A tracked mower's frame has two lengthwise rails, and this part joins them at the rear. Sizes are in mm from the centreline and from the rails' rear ends.

- Rails: 30 wide, 40 high, inner faces at 305 each side.
- Track posts stand on the rails' outer faces, over the last 50 before the rear ends.
- When one track lands hard, its rear post loads the rail with a moment of 286 N m about the rail's own lengthwise axis. This part must carry it.
- A control box stands directly behind the rails' ends.
- Ahead, a cover on the lifting deck comes to within 44 of the rails' ends. The deck itself rises to 6 below the rails' undersides.
- Outdoors, wet grass. Welding time is short.
- 400 a year.

The part has to turn a post's bending moment into bending of its own, because the rail alone would twist. I place it in line with the rear posts, flush with the rails' ends.

A 40 × 40 × 2 box section in S235 matches the rail's height, so the joint uses the whole side of the rail. It leaves 4 mm to the cover at its closest. The moment gives 286,000 / 3,480 = 82 MPa, well under 235 MPa.

The length is 610 mm, the distance between the rails' inner faces. Both ends are sawn square, with no holes and no notches, so the piece goes from saw to welding jig and needs one short seam round each end. It is powder coated with the frame.

The model, in build123d:

```python
"""Cross member.

x runs across the mower and is zero at one rail's inner face; y and z are zero on the tube's axis, 20 ahead of the rails' rear ends.
"""

from build123d import *

RAIL_Y = 320
RAIL_W = 30
TUBE_WALL = 2
RAIL_IN = RAIL_Y - RAIL_W / 2
CROSS = 40


def tube_section(w, h, wall):
    with BuildSketch() as section:
        RectangleRounded(w, h, 2 * wall)
        RectangleRounded(w - 2 * wall, h - 2 * wall, wall, mode=Mode.SUBTRACT)
    return section.sketch


w = CROSS
h = CROSS
length = 2 * RAIL_IN
wall = TUBE_WALL

with BuildPart() as tube:
    with BuildSketch(Plane.YZ):
        add(tube_section(w, h, wall))
    extrude(amount=length)

result = tube.part
```
